- The pointed shoe that parts standing rice between two rows, ahead of a combine's knife.
- Datum: the rear of two M8 bolt holes, on top of the steel plate that carries the shoe. The front hole is 50 ahead. The plate is 6 thick and tapers from 44 to 28 wide.
- The bolts come up from below.
- At some rows, two sheet covers end side by side 212 behind the datum, 142 above the plate. Together they are 199 wide there, and their faces lean back 48° from upright, so they run down and forward to the shoe. The shoe must carry on their line.
- Stalks slide along it all day; it scrapes mud and strikes stones.
- 1,500 a year.

The shoe must be smooth, light and tough, and its shape curves in every direction. Rotational moulding in HDPE makes it as one closed hollow piece, in a mould cheap enough for 1,500 a year. HDPE lets the stalks slide and gives under a blow.

The heel is about 210 wide, a little more than the covers, so no upright stalk catches on their edges. From there the back continues their sweep at a radius of 400 until it lies 66° further round than the covers' straight part. It then runs straight to a blunt point about 26 wide.

Shoulders as round as those further down the shoe would drop below the covers' faces from about 83 off the middle, and lie 7 below them at the covers' outer corners. A stalk that leans over the shoe could catch there. So the shoulders are filled out at the heel, and stand 4 to 7 above those faces out to 100 off the middle. If they were only flush, the rounded edge of the heel's end would leave a groove about 9 wide before the covers, and a stalk could drop in against their edges. At 4 above, the groove is less than 3 wide.

The underside is cut flat where it meets the plate. The edge of the heel's end is rounded at 7, that of the flat at 4 and that of the blunt point at 3. The powder bridges a sharp edge and leaves pores in it, where a blow can start a crack, so none is rounded at less than 3. Two holes of 11 take M8 blind rivet nuts, since the inside can't be reached. The wall of 4 lies within their grip.

The model, in build123d:

```python
"""Inner divider. Its point looks toward -x and z is up; the brief's datum lies at (-1630, 0, -1049)."""

from functools import cache
from math import cos, radians, sin
from typing import NamedTuple
from build123d import *

X, Y, Z = Vector(1, 0, 0), Vector(0, 1, 0), Vector(0, 0, 1)
HERE = Location()
SIDES = (-1, 1)  # left, right
CUT = Mode.SUBTRACT
RIVET_NUTS = {8: (11, 20), 12: (16.1, 28)}  # hole and length, for walls of 3 to 6 and of 5 to 8; threads of 10 and 16 leave 4 of shank to bulge behind the thickest


def along(point, way, across=None):
    """A place whose z axis points the given way."""
    way = Vector(way).normalized()
    across = across or (X if abs(way.X) < 1e-6 else Y if abs(way.Y) < 1e-6 else Z.cross(way))
    return Location(Plane(point, x_dir=across, z_dir=way))


def level(z):
    return Plane.XY.offset(z)


def at_y(xz, y):
    x, z = tuple(xz)[:2]
    return Vector(x, y, z)


def placed(frame, point):
    return (frame * Pos(point)).position


def span(x0, x1, y0, y1, corner=0):
    return [(x0, y0, corner), (x1, y0, corner), (x1, y1, corner), (x0, y1, corner)]


class Screws(NamedTuple):
    """Screws of one size that go in the same way; seats lie under their heads, in each of the given frames."""

    size: int
    length: float
    way: Vector
    seats: list
    frames: list = [HERE]

    @property
    def places(self):
        return [frame * along(seat, -Vector(self.way)) for frame in self.frames for seat in self.seats]

    def sunk(self, grip):
        return [place * Pos(0, 0, -grip) for place in self.places]

    def nuts(self, grip):
        return [place * Pos(0, 0, -grip) * Rot(180, 0, 0) for place in self.places]


def grip(x, z, width=90, height=28):
    return span(x - width / 2, x + width / 2, z - height / 2, z + height / 2, 10)


HEADER_PIVOT = (130, 1150)
HEADER_RAISED = 9
HEADER_Y = -200
HEADER = Pos(at_y(HEADER_PIVOT, 0)) * Rot(0, HEADER_RAISED, 0)
ROW = 300
CASE_TOP = (-1074, 73)
CASE_LEAN = 16
CASE_FACE = along(at_y(CASE_TOP, 0), (-cos(radians(CASE_LEAN)), 0, sin(radians(CASE_LEAN))), -Y)
ARM_Z = -1072
ARM_D = 34
LEDGER_T = 6
LEDGER_Z = ARM_Z + ARM_D / 2 + LEDGER_T
DIVIDERS = [HEADER * Pos(0, HEADER_Y + ROW * k, 0) for k in range(-3, 4)]
CASE_STRAIGHT = 825
SWEEP_R = 400
FOOT_SWEEP = 32
FULL_SWEEP = 66
DIVIDER_WALL = 4
DIVIDER_EDGE = 7
SOLE_EDGE = 4
POINT_EDGE = 3  # less than the sole's, so that it can run round the sole's rounded edges


def on_sweep(angle, run=0):
    """The place on the face of the covers and dividers so far round the sweep, and so far straight on; its y leads back up and its z looks out."""
    return CASE_FACE * Pos(0, -CASE_STRAIGHT, SWEEP_R) * Rot(-angle, 0, 0) * Pos(0, -run, -SWEEP_R)


DIVIDER_SECTION = [(0.4, 0), (1, 0), (1.02, 0.55), (0.85, 0.95), (0.3, 1.02)]  # guides one half, in shares of the half width and the thickness
HEEL_SECTION = [(0.4, 0), (1, 0), (1, 0.82), (0.92, 1.1), (0.64, 1.02)]  # the same for the first two sections, whose fuller shoulders stand above the covers' corners
INNER_DIVIDER = [(FOOT_SWEEP + 0.3, 0, 110, 4, -40), (41, 0, 92, 4, -47), (49, 0, 76, 3, -50), (57, 0, 62, 3, -50), (FULL_SWEEP, 0, 45, 2, -54), (FULL_SWEEP, 70, 29, 0, -48), (FULL_SWEEP, 150, 13, -3, -36)]
DIVIDER_BOLTS = Screws(8, 25, Z, [(x, 0, LEDGER_Z - LEDGER_T) for x in (-1680, -1630)], DIVIDERS)


def bores(plane, centres, d, depth):
    """Round holes from a sketch plane, as deep to either side."""
    add([Solid.make_cylinder(d / 2, 2 * depth, plane.shift_origin(plane.from_local_coords(c)).offset(-depth)) for c in centres], mode=CUT)


def on_spline(points, u):
    """The point at u of the smooth cubic curve that a closed row of points guides."""
    i, f = int(u // 1), u % 1
    weights = ((1 - f) ** 3, 3 * f**3 - 6 * f * f + 4, -3 * f**3 + 3 * f * f + 3 * f + 1, f**3)
    return sum((points[(i + k) % len(points)] * (w / 6) for k, w in enumerate(weights)), Vector())


def off_surface(surface, u, t, by, step=1e-4):
    across, onward = ((surface(u + du, t + dt) - surface(u - du, t - dt)) / step for du, dt in ((step, 0), (0, step)))
    return surface(u, t) + across.cross(onward).normalized() * by


def patched(surface, count, steps):
    """A smooth solid with flat ends, lofted in cubic patches: count of them round it, and one from each step to the next."""
    def poles(a, b, c, d):
        return [a, (b * 18 - a * 5 - c * 9 + d * 2) / 6, (c * 18 - d * 5 - b * 9 + a * 2) / 6, d]

    def patch(u, t0, t1):
        return list(zip(*(poles(*row) for row in zip(*(poles(*(surface(u + i / 3, t0 + (t1 - t0) * j / 3) for i in range(4))) for j in range(4))))))

    bands = [[patch(u, *ends) for u in range(count)] for ends in zip(steps, steps[1:])]
    lids = [Face(Wire([Edge.make_bezier(*net[k]) for net in bands[k]])) for k in (0, -1)]
    return Solid(Shell([*lids, *(Face.make_bezier_surface(net) for row in bands for net in row)])).fix()


def divider_body(sections, less):
    """A broad shoe with a low crown and round shoulders, so much under its skin, on a flat sole."""
    places = [on_sweep(angle, run) for angle, run, *_ in sections]
    shares = [HEEL_SECTION] * 2 + [DIVIDER_SECTION] * (len(sections) - 2)
    guides = [[placed(at, (s * half * x, 0, bottom + (top - bottom) * z)) for s in SIDES for x, z in row[::s]] for at, row, (_, _, half, top, bottom) in zip(places, shares, sections)]

    @cache
    def stringer(u):
        row = [on_spline(points, u) for points in guides]
        return [row[0] * 2 - row[1], *row, row[-1] * 2 - row[-2]]

    def spot(u, t):
        p = off_surface(lambda u, t: on_spline(stringer(u), t), u, t, -less)
        end = {0: places[0], len(places) - 1: places[-1]}.get(t)
        return p.project_to_plane(Plane(end * Rot(90, 0, 0))) if end else p

    shoe = patched(spot, len(guides[0]), range(len(places)))
    if less:
        shoe = shoe.split(Plane(places[0] * Rot(90, 0, 0)).offset(less), Keep.TOP).split(Plane(places[-1] * Rot(90, 0, 0)).offset(-less), Keep.BOTTOM)
    shoe = shoe.split(level(LEDGER_Z + less), Keep.TOP)
    if not less:  # the cavity stays sharp at the sole and the point, and the wall is no thinner for it
        shoe = shoe.fillet(SOLE_EDGE, shoe.faces().filter_by(GeomType.PLANE).sort_by(Axis.Z)[0].edges().sort_by(Axis.X)[1:])  # all but the edge at the point
        shoe = shoe.fillet(POINT_EDGE, shoe.faces().filter_by(GeomType.PLANE).sort_by(Axis.X)[0].edges())
    return shoe.fillet(DIVIDER_EDGE - less, shoe.faces().filter_by(GeomType.PLANE).sort_by(Axis.Z)[-1].edges())


def divider(sections):
    add(divider_body(sections, 0))
    add(divider_body(sections, DIVIDER_WALL), mode=CUT)
    bores(level(LEDGER_Z), [seat[:2] for seat in DIVIDER_BOLTS.seats], RIVET_NUTS[8][0], DIVIDER_WALL + 1)


@cache
def make_inner_divider():
    with BuildPart() as piece:
        divider(INNER_DIVIDER)
    return piece.part


result = make_inner_divider()
```
